Needed: 3,000 a year of an upright stiffener inside a thin drone hull, one where each arm leaves it. Datum: x is the radius from the hull's centre, y the height above the arm's axis.

- The hull is two halves, glued together at y = 0 once the rib stands in the lower one.
- Hull inside: floor at y = -45.8 as far as x = 97, then curving upward; underside of the rim at 50.8. The arm's root is a bore of 61.6 mm from about x = 175 outward.
- At x = 196 the root is joined to a separate tube, which has the same bore there and narrows outward by 0.6° a side. The rotor's 40 N puts 16.2 N m through that joint.
- Support ring, 1.5 mm thick: underside at y = -27.65, with a radial slot 7.4 x 1.7 mm centred at x = 118. A flat board lies on top of it.
- Battery hatch: its lip reaches out to x = 128.2 and down to y = 46.
- Three motor leads run out through the middle of the arm. Their connector, 21 x 9 x 14.7 mm, needs a flat place near x = 155, y = -11.
- Dry, beside battery leads.

The rib ties floor, rim and arm root together in the plane in which the rotor bends them. A flat plate does that, so it is routed from 1.5 mm phenolic laminate, which also insulates beside the battery leads.

Its outline follows the hull 1.4 mm inside the outer skin, which leaves 0.2 mm for glue. A 15 mm wide post, from x = 145 to 160, joins top and bottom and gives the connector its flat face. Outward of it the plate forks, so the leads pass through the middle. The two tails run to x = 210, 14 mm past the joint, and bridge it at top and bottom where the bending is greatest. The tube narrows there, and level outer edges would leave only 0.05 mm for glue at the tips. So from x = 196 these edges slope inward with the tube, by 14 x tan 0.6° = 0.15 mm at the tips, and keep the 0.2 mm.

The roof starts at x = 132 and clears the hatch. A 4 mm tab fills the height of the ring's slot and ends flush, so the board lies flat. The tab's inner corners have a radius of 0.8 mm for a fine bit. The foot has two 7 mm holes.

CAD program (FreeCAD, mm):

```python
"""Rib. A frame in the root of an arm, from the floor to the rim, across the seam of the hull's halves at y = 0; x is the radius and y the height."""

import math
import FreeCAD as App
import Part
from FreeCAD import Vector

FRAME_GLUE = 0.2
WALL = 1.2
BODY_R, BELLY_Z = 175.5, -47
BILGE_R, CHINE_R, FLANK_R = 140, 39, 58
SLOPE = 49  # of the hull's side where it meets the rim, from the level
SEAM_Z = 51
STEP_R, STEP_H, STEP_ROUND = 146, 1, 0.3  # stepped rim
STUB_ROOT_D = 64
STUB_JOINT, DRAFT = 196, 0.6  # from the joint outward the tube narrows by this angle a side
STUB_BLEND = 12
RIB_T = 1.5
RING_T = 1.5
CORNER_R = 2
NOOK_R = 0.8
TAB_L = 4
RIB_TOE, RIB_KNEE, RIB_POST, RIB_ROOF = (96, -43), 108, (145, 160), (132, 45)
RIB_FORK, RIB_TAIL = 14, (210, 28)  # the tails run out along the top and bottom of the arm's root, and bridge its joint
RIB_WINDOWS, RIB_WINDOW_D = [(112, -37), (128, -35)], 7
RING_R = 118
LEG_Z = -38
CHANNEL_R = 9.25
SADDLE_T = 2.6


def sin(angle):
    return math.sin(math.radians(angle))


def cos(angle):
    return math.cos(math.radians(angle))


def tan(angle):
    return math.tan(math.radians(angle))


RIM_Z = SEAM_Z + STEP_H
DECK_Z = LEG_Z + CHANNEL_R + SADDLE_T
BILGE_TURN = math.degrees(math.acos((BILGE_R + BELLY_Z) / (BILGE_R - CHINE_R)))
BELLY_R = BODY_R - CHINE_R - (BILGE_R - CHINE_R) * sin(BILGE_TURN)
SEAM_R = BODY_R - FLANK_R + (FLANK_R - SEAM_Z * cos(SLOPE)) / sin(SLOPE)
RING_Z = DECK_Z - RING_T


def polygon_plate(points):
    """A plate of the rib's thickness with corners at the (x, y) points."""
    corners = [Vector(x, y, 0) for x, y in points]
    return Part.Face(Part.makePolygon(corners + corners[:1])).extrude(Vector(0, 0, RIB_T))


def round_corners(plate, corners):
    """Rounds the corners of a plate that lie nearest to each (x, y, radius)."""
    for x, y, radius in corners:
        middle = Vector(x, y, RIB_T / 2)
        upright = [e for e in plate.Edges if e.BoundBox.ZLength > RIB_T / 2]
        nearest = min(upright, key=lambda e: e.CenterOfMass.distanceToPoint(middle))
        plate = plate.makeFillet(radius, [nearest])
    return plate


def bowl_plate(inset):
    """Half the section of the closed bowl, inset from its outside."""
    step = STEP_R - inset * tan(45 / 2)
    ridge, valley = STEP_ROUND + WALL - inset, STEP_ROUND + inset
    up = Vector(0, 0, 1)
    bilge = Part.makeCircle(BILGE_R - inset, Vector(BELLY_R, BELLY_Z + BILGE_R, 0), up, 270, 270 + BILGE_TURN)
    chine = Part.makeCircle(CHINE_R - inset, Vector(BODY_R - CHINE_R, 0, 0), up, 270 + BILGE_TURN, 360)
    flank = Part.makeCircle(FLANK_R - inset, Vector(BODY_R - FLANK_R, 0, 0), up, 0, 90 - SLOPE)
    flank_end = (BODY_R - FLANK_R + (FLANK_R - inset) * sin(SLOPE), (FLANK_R - inset) * cos(SLOPE))
    rim = [(SEAM_R - inset * tan(SLOPE / 2), SEAM_Z - inset, ridge), (step, SEAM_Z - inset, valley), (step - STEP_H, RIM_Z - inset, ridge)]
    points = [flank_end, *[corner[:2] for corner in rim], (0, RIM_Z - inset), (0, BELLY_Z + inset), (BELLY_R, BELLY_Z + inset)]
    straight = Part.makePolygon([Vector(x, y, 0) for x, y in points])
    outline = Part.Wire([bilge, chine, flank] + straight.Edges)
    return round_corners(Part.Face(outline).extrude(Vector(0, 0, RIB_T)), rim)


inset, (tail_x, tail_y) = WALL + FRAME_GLUE, RIB_TAIL
root_y, end_x = STUB_ROOT_D / 2 - inset, tail_x + STUB_BLEND
end_y = root_y - (end_x - STUB_JOINT) * tan(DRAFT)  # the tails' outer edges slope with the tube, and keep the gap for glue

arm = polygon_plate([(0, -root_y), (STUB_JOINT, -root_y), (end_x, -end_y), (end_x, end_y), (STUB_JOINT, root_y), (0, root_y)])
part = bowl_plate(inset).fuse(arm).removeSplitter()
part = round_corners(part, [(BODY_R - STUB_BLEND, side * STUB_ROOT_D / 2, STUB_BLEND + inset) for side in (1, -1)])

roof = [RIB_ROOF, (RIB_POST[0], 2 * RIB_ROOF[1] - RIM_Z), (RIB_POST[0], RING_Z)]
fork = [(RIB_POST[1], -RIB_FORK), (RIB_POST[1], RIB_FORK)]
frame = polygon_plate([
    (RIB_ROOF[0], RIM_Z), *roof, (RIB_KNEE, RING_Z),
    RIB_TOE, (RIB_TOE[0], BELLY_Z), (tail_x, BELLY_Z), (tail_x, -tail_y),
    *fork, RIB_TAIL, (tail_x, RIM_Z),
])
frame = round_corners(frame, [(x, y, 2 * CORNER_R) for x, y in roof] + [(x, y, 5 * CORNER_R) for x, y in fork])
part = part.common(frame)

tab = Part.makeBox(TAB_L, 2 * RING_T, RIB_T, Vector(RING_R - TAB_L / 2, DECK_Z - 2 * RING_T, 0))
part = part.fuse(tab).removeSplitter()
part = round_corners(part, [(RING_R + side * TAB_L / 2, RING_Z, NOOK_R) for side in (1, -1)])

for x, y in RIB_WINDOWS:
    part = part.cut(Part.makeCylinder(RIB_WINDOW_D / 2, RIB_T + 2, Vector(x, y, -1)))

result = part
Part.show(result)
```
